A cover strip closes the right flank of a floor scrubber between its front hood and its tank.

- Datum: floor midway between the drive wheels; x left, y aft, z up.
- Outer face flush with the body side at x −440; the rails behind it start at x −437.
- Hood's rear edge: y −43. Roof bow's lower edge: z 960. Rear tray: starts at y 85, its sill at z 275. Tank: its front face is at y 62 from z 555 up; below that is the canister's niche.
- Fixing: M8 screws at y −20, z 316, 505 and 773.
- A detergent canister stands behind the strip, from y 71 aft, z 283 to 529. It is lifted out sideways, with at least 30 mm for fingers in front of it.
- The wheel below must stay reachable: nothing under z 180.
- It gets splashed, and trolleys knock it.
- It carries no other load.
- 300 a year.

A flat strip that only covers and takes knocks can be light, so I choose 3 mm aluminium 5052, laser-cut and powder coated. It needs no bends, since the body side is flat here. Its thickness fills the space between the rails and the body's outer face exactly.

The strip runs from z 182 to 958 and from y −42 to 58, which leaves a 1 mm joint to the hood and 2 mm to the bow. Below z 278 it widens to y 77 and leaves 8 mm to the tray.

Beside the canister the rear edge steps forward to y 37. That leaves 34 mm for fingers. Above z 555 the strip regains its full width.

Three 9 mm holes take the M8 screws. Two rounded slits, 68 mm tall and 7 mm deep, are cut into the front edge.

CAD program (CadQuery, mm):

```python
"""Right upright, drawn about its middle plane: x = 0 here is x = -438.5 from the datum; y and z are the datum's."""

import cadquery as cq

HOOD_Y = -43
COVER_T = 3
UPRIGHT_Y = (HOOD_Y + 1, 58)
SKIRT_Z, SEAM_Z = 182, 959
SIDE_SCREW_Y, SIDE_SCREW_Z = -20, (316, 505, 773, 977)
SLIT_Z, SLIT_H, SLIT_W = (340, 741), 68, 7
TRAY_Y = 85
TRAY_SILL_Z = 275
NICHE = (-324, 203, 555)  # its inner, rear and upper walls
CLEAR = {3: 3.4, 4: 4.5, 5: 5.5, 6: 6.6, 8: 9}

front, rear = UPRIGHT_Y
notch = [(37, TRAY_SILL_Z + 3), (37, NICHE[2] - 15), (rear, NICHE[2])]

plate = (
    cq.Workplane("YZ")
    .polyline([
        (front, SKIRT_Z),
        (TRAY_Y - 8, SKIRT_Z),
        (TRAY_Y - 8, TRAY_SILL_Z + 3),
        *notch,
        (rear, SEAM_Z - 1),
        (front, SEAM_Z - 1),
    ])
    .close()
    .extrude(COVER_T / 2, both=True)
    .edges("|X and (<Y or >Y or >Z)")
    .fillet(2)
)

# the notch's corners
plate = plate.edges("|X").edges(cq.selectors.NearestToPointSelector((0, *notch[0]))).fillet(3)
plate = (
    plate.edges("|X")
    .edges(cq.selectors.BoxSelector((-COVER_T, 36, NICHE[2] - 16), (COVER_T, rear + 1, NICHE[2] + 1)))
    .fillet(10)
)

slits = (
    cq.Workplane("YZ")
    .pushPoints([(front, z) for z in SLIT_Z])
    .rect(2 * SLIT_W, SLIT_H)
    .extrude(COVER_T, both=True)
    .edges("|X")
    .fillet(2)
)
screws = (
    cq.Workplane("YZ")
    .pushPoints([(SIDE_SCREW_Y, z) for z in SIDE_SCREW_Z[:-1]])
    .circle(CLEAR[8] / 2)
    .extrude(COVER_T, both=True)
)

result = plate.cut(slits).cut(screws)
```
